- Rear plate of a cycloidal reducer's output cage. It closes the cage after the discs are in, and carries the rear ends of three cranks.
- Datum: its joint face on three steel posts, 42 mm in diameter, on a 63 mm radius at 30°, 150° and 270°.
- Crank bearings: outer rings 40 mm in diameter and 11 mm wide, on the same radius at 90°, 210° and 330°, with their backs at 13.75 mm. Shims behind them are chosen from outside with the plate in place.
- Main bearing: 180 mm bore, 20 mm wide, from 0.5 to 20.5 mm. The plate must push its inner ring toward the posts.
- A 65.4 mm tube passes through the middle. Gears turn from 25 mm on.
- Passes half the peak torque, 1,225 N m, to the posts.
- Runs in grease; must come off for service. 200 a year.

The plate is turned from C45, 24 mm thick, which leaves 1 mm to the gears. Its 180.04 mm journal takes the main bearing as a press fit, and a 192 mm lip pushes the inner ring home.

The crank bearing bores go right through. Shim and circlip can so be fitted from behind, with the groove at 14 to 16 mm.

Three 8 mm dowels at 74 mm radius locate the plate on the posts. If they took all the torque, each would see 1,225 / (3 × 0.074) = 5.5 kN, or 110 MPa in shear. Six M10 screws clamp the joint, their heads sunk 1 mm below the back.

The dowels hold tightly, so three M6 jack threads bear on the posts and lift the plate off.

Bearing seats in this plate and the cage's front half must line up, so the two are reamed, pinned and ground as a pair.

CAD program (build123d, mm):

```python
"""Hold flange."""

from math import cos, hypot, radians, sin
from build123d import *

CLEARANCE = {5: 5.5, 6: 6.6, 8: 9, 10: 11, 12: 14, 20: 22}
CLIP_GROOVE = {1: 1.1, 1.5: 1.6, 1.75: 1.85, 2: 2.15}  # DIN 471 and 472: width for each thickness


def polar(r, angle):
    return r * cos(radians(angle)), r * sin(radians(angle))


def circle_of(r, angles):
    return [polar(r, a) for a in angles]


CRANK_R, CRANK_ANGLES, POST_ANGLES = 63, (90, 210, 330), (30, 150, 270)
CRANKS = circle_of(CRANK_R, CRANK_ANGLES)
MAIN_BEARING = (180, 220, 20)  # bore, outside, width
CRANK_BEARING = (17, 40, 13.25)
CRANK_HOLE_D = 34  # stays free behind each cup, for the rollers' cage
MAIN_JOURNAL = MAIN_BEARING[0] + 0.04
CUP_SEAT = CRANK_BEARING[1] - 0.02
MAIN_SHIM, CUP_SHIM = (208, 219.8, 0.5), (CRANK_HOLE_D, 39.8, 0.5)
CUP_CLIP = (34.7, 42.5, 1.75)  # DIN 472: inside, groove, thickness
NEEDLE_CAGE = (30, 40, 18)  # C 30 kN against 6.7 kN at the load torque: 7000 h with the motor at 1500 rpm
THRUST_WASHER = (17.4, 35, 1)  # hardened strip: it stands over the eccentric all round, and guides the needle cage
FRONT_BEARING_Z = 7
LAND_FRONT = FRONT_BEARING_Z + MAIN_BEARING[2]
LAND_BACK = LAND_FRONT + 2 * NEEDLE_CAGE[2] + 1
LAND_MID = (LAND_FRONT + LAND_BACK) / 2
CRANK_REACH = NEEDLE_CAGE[2] + THRUST_WASHER[2] + CRANK_BEARING[2]  # from the crank's middle to the back of each cup
CARRIER_BORE = 68
POST_SCREWS = circle_of(61, [a + k for a in POST_ANGLES for k in (-10, 10)])
POST_DOWELS, POST_DOWEL_D = circle_of(74, POST_ANGLES), 8
POST_SCREW_SEAT = 13
HOLD_T, HOLD_LIP_D = 24, 192
JACK_HOLES, JACK_DEPTH = circle_of(48.5, POST_ANGLES), 12  # M6 screws bear on the posts and lift the hold flange off its dowels


def chamfered(points):
    """A turned outline from (diameter, z) or (diameter, z, chamfer), as (radius, z)."""
    out = []
    for i, (d, z, *size) in enumerate(points):
        if not size:
            out.append((d / 2, z))
            continue
        for d2, z2, *_ in (points[i - 1], points[(i + 1) % len(points)]):
            share = size[0] / hypot((d2 - d) / 2, z2 - z)
            out.append(((d + (d2 - d) * share) / 2, z + (z2 - z) * share))
    return out


def outline(points, plane=Plane.XY):
    """A polygon; a third number rounds that corner."""
    area = sum(a[0] * b[1] - a[1] * b[0] for a, b in zip(points, [*points[1:], points[0]]))
    with BuildSketch(plane) as sketch:
        Polygon(*[p[:2] for p in points][:: 1 if area > 0 else -1], align=None)
        for x, y, *radius in points:
            if radius:
                fillet(sketch.vertices().sort_by_distance((x, y, 0))[0], radius[0])
    return sketch.sketch


def section(points):
    return outline(chamfered(points), Plane.XZ)


def drill(points, d, start, end, plane=Plane.XY):
    with Locations(*[plane * Pos(x, y, (start + end) / 2) for x, y in points]):
        Cylinder(d / 2, abs(end - start), mode=Mode.SUBTRACT)


def lead_in(points, d, start, way, plane=Plane.XY, size=0.5):
    with Locations(*[plane * Pos(x, y, start + way * size / 2) * Rot(90 - 90 * way, 0, 0) for x, y in points]):
        Cone(d / 2 + size, d / 2, size, mode=Mode.SUBTRACT)


SCREW_SPOT_D = 18
HOLD_LIP = MAIN_BEARING[2] + MAIN_SHIM[2]
HOLD_OUTSIDE = [(MAIN_JOURNAL, 0, 0.8), (MAIN_JOURNAL, HOLD_LIP), (HOLD_LIP_D, HOLD_LIP, 0.5), (HOLD_LIP_D, HOLD_T, 0.5)]
HOLD_INSIDE = [(CARRIER_BORE, 0, 0.5), (CARRIER_BORE, HOLD_T, 0.5)]
CUP_CLIP_AT = CRANK_REACH + CUP_SHIM[2]  # from the crank's middle
CUP_GROOVE_TOP = LAND_MID + CUP_CLIP_AT + CUP_CLIP[2] - LAND_BACK

with BuildPart() as flange:
    revolve(section(HOLD_OUTSIDE + HOLD_INSIDE[::-1]), Axis.Z)
    drill(CRANKS, CUP_SEAT, 0, HOLD_T)
    lead_in(CRANKS, CUP_SEAT, HOLD_T, -1)
    drill(CRANKS, CUP_CLIP[1], CUP_GROOVE_TOP - CLIP_GROOVE[CUP_CLIP[2]], CUP_GROOVE_TOP)
    drill(JACK_HOLES, 6, 0, JACK_DEPTH)
    drill(JACK_HOLES, CLEARANCE[6], JACK_DEPTH, HOLD_T)
    drill(POST_SCREWS, CLEARANCE[10], 0, HOLD_T)
    drill(POST_SCREWS, SCREW_SPOT_D, POST_SCREW_SEAT, HOLD_T)
    drill(POST_DOWELS, POST_DOWEL_D, 0, HOLD_T)
    lead_in(POST_DOWELS, POST_DOWEL_D, 0, 1)

result = flange.part
```
